Design the duct that leads water along a vertical thruster's body to its propeller, and keeps loose lines out of it. Datum: the thruster's axis and the front of its 170 mm body.

The propeller's nozzle starts at 315 mm. It is 348 mm across for its first 45 mm, with a 304 mm throat. It has three M6 threads, 12 deep, at 343 mm: one opposite the mounting column and one 40° to each side of it. The column is 120 mm wide and its face is 185 mm from the axis; on one of a vehicle's two vertical thrusters it ends at 290 mm. Two 20 mm plates reach from it to clamps centred at 45 and 170 mm. The plates are 100 mm wide at the column and narrow to 40. The clamps reach 129 mm from the axis.

The duct goes on along the axis, after the thruster is clamped. Suction is up to 7 kPa, in sea water. Four a year.

Rolled 3 mm sheet makes so large a duct simply. A slit leaves its edges free, so how far 7 kPa draws them in is to be tested. I cut 5052-H32 by laser, roll it to 349 mm inside, so that its closed end slides over the 348 mm nozzle, weld the seam, grind it flush inside, and drill it in a jig.

The ring of water between duct and body is π × (174.5² − 85²) = 73,000 mm². The throat has 72,600, so the duct hardly chokes the propeller, apart from the clamps.

A 36° slit, about 108 mm wide, runs from the front edge to 190 mm, 10 mm past the second clamp's plate. It slides past the mounting plates with some 14 mm to spare each side, and so lets the duct go on last, from the propeller's end.

The duct begins at 30 mm, just ahead of the first clamp, and ends at 357 mm, which laps the nozzle by 42 mm. Three 6.6 mm holes meet the nozzle's threads, 14 mm from the edge.

Behind the slit a welded seam closes the duct. A full-length slit would let loose lines in: where the column ends at 290 mm, it would leave a window of 108 × 25 mm up to the nozzle, right ahead of the propeller. The closed end passes the column's face with 7.5 mm to spare. The slit lies in front of the column, which stands 16 mm off its edges.

CAD program (OpenSCAD, mm):

```openscad
// Heave tunnel.

$fn = 360;
eps = 0.1;

CLEAR_M6 = 6.6;

NOZZLE_Z = 315;
NOZZLE_R = 174;
TUNNEL_R = NOZZLE_R + 0.5;  // the closed end slides over the nozzle
SLIT_END = 190;  // just past the second clamp's plate; from there on a welded seam, ground flush inside, closes the duct
TUNNEL_Z = [30, NOZZLE_Z + 42];
TUNNEL_T = 3;
TUNNEL_OPEN = 36;
TUNNEL_SCREWS = [-50, 90, 230];
TUNNEL_SCREW_Z = NOZZLE_Z + 28;

module tube() {
    translate([0, 0, TUNNEL_Z[0]])
        linear_extrude(TUNNEL_Z[1] - TUNNEL_Z[0])
            difference() {
                circle(TUNNEL_R + TUNNEL_T);
                circle(TUNNEL_R);
            }
}

// A wedge from the axis, open towards -y
module slit() {
    reach = TUNNEL_R + 2 * TUNNEL_T;
    half = reach * tan(TUNNEL_OPEN / 2);
    linear_extrude(SLIT_END)
        polygon([[0, 0], [-half, -reach], [half, -reach]]);
}

module screw_holes() {
    for (a = TUNNEL_SCREWS)
        rotate([0, 0, a])
            translate([TUNNEL_R - 1, 0, TUNNEL_SCREW_Z])
                rotate([0, 90, 0])
                    cylinder(d = CLEAR_M6, h = TUNNEL_T + 1 + eps, $fn = 96);
}

difference() {
    tube();
    slit();
    screw_holes();
}
```
